A drone's flat six-sided hub has two horizontal plates, each 2 mm thick, with 36 mm between them, and this part closes one side against rain and propeller wash. From the middle of that side, each plate has a groove 2.3 mm wide, 0.8 mm deep and 91.9 mm long in its inner face, and two round-ended slots right through, 15.5 × 2.3 mm, centred 22 mm to the left and right. Metal brackets at both ends leave 90 mm at the wall's inner face; they carry the arms, so the wall only has to seal and to tie the plates together. A foam wedge, stuck to the wall's inner face at each end, presses against the bracket there. The hub is never opened here, and 300 walls are needed a year.

Since the joint stays shut for good, I bond the wall into both grooves and need no screws. It is routed from 2 mm phenolic laminate, which leaves 0.15 mm for adhesive on each face.

The body is 37.5 mm high, so it stops 0.05 mm short of each groove's floor. At 89.6 mm wide it clears the brackets by 0.2 mm at each end, and the foam wedges seal these gaps.

Two tabs on each long edge go through the plates and locate the wall while the adhesive sets. They taper from 13 to 11 mm, so they find their slots easily, and end 0.05 mm below the plates' outer faces. The router leaves a radius of 1.1 mm at each tab's root. With it the root is 14.0 mm wide, and the round-ended slot is 14.3 mm long at the wall's faces, so the radius doesn't hold the wall up.

CAD program (FreeCAD, mm):

```python
"""Plain panel."""

import FreeCAD as App
import Part
from FreeCAD import Vector

SHEET = 2
HUB_GAP = 36
PANEL_W = 89.6
GROOVE_DEEP = 0.8
TAB_X = (-22, 22)
TAB_W = 12


def both_sides(*half):
    """The corners on the +v side, followed by their mirror images."""
    return [*half, *[(u, -v) for u, v in reversed(half)]]


def panel():
    """A wall of the hub, tabbed through both plates and bonded in their grooves; +z faces out."""
    h, tip = HUB_GAP / 2 + GROOVE_DEEP - 0.05, HUB_GAP / 2 + SHEET - 0.05
    tabs = [c for x in TAB_X for c in ((x - TAB_W / 2 - 0.5, h), (x - TAB_W / 2 + 0.5, tip), (x + TAB_W / 2 - 0.5, tip), (x + TAB_W / 2 + 0.5, h))]
    points = [Vector(u, v, 0) for u, v in both_sides((-PANEL_W / 2, h), *tabs, (PANEL_W / 2, h))]
    p = Part.Face(Part.makePolygon(points + points[:1])).extrude(Vector(0, 0, SHEET))

    # Round the roots of the tabs, then their tips
    for v, radius in ((h, 1.1), (tip, 0.5)):
        edges = [
            e for e in p.Edges
            if abs(e.CenterOfMass.z - SHEET / 2) < 0.001
            and abs(abs(e.CenterOfMass.y) - v) < 0.001
            and abs(e.CenterOfMass.x) < PANEL_W / 2 - 0.001
        ]
        p = p.makeFillet(radius, edges)
    return p


result = panel()
Part.show(result)
```
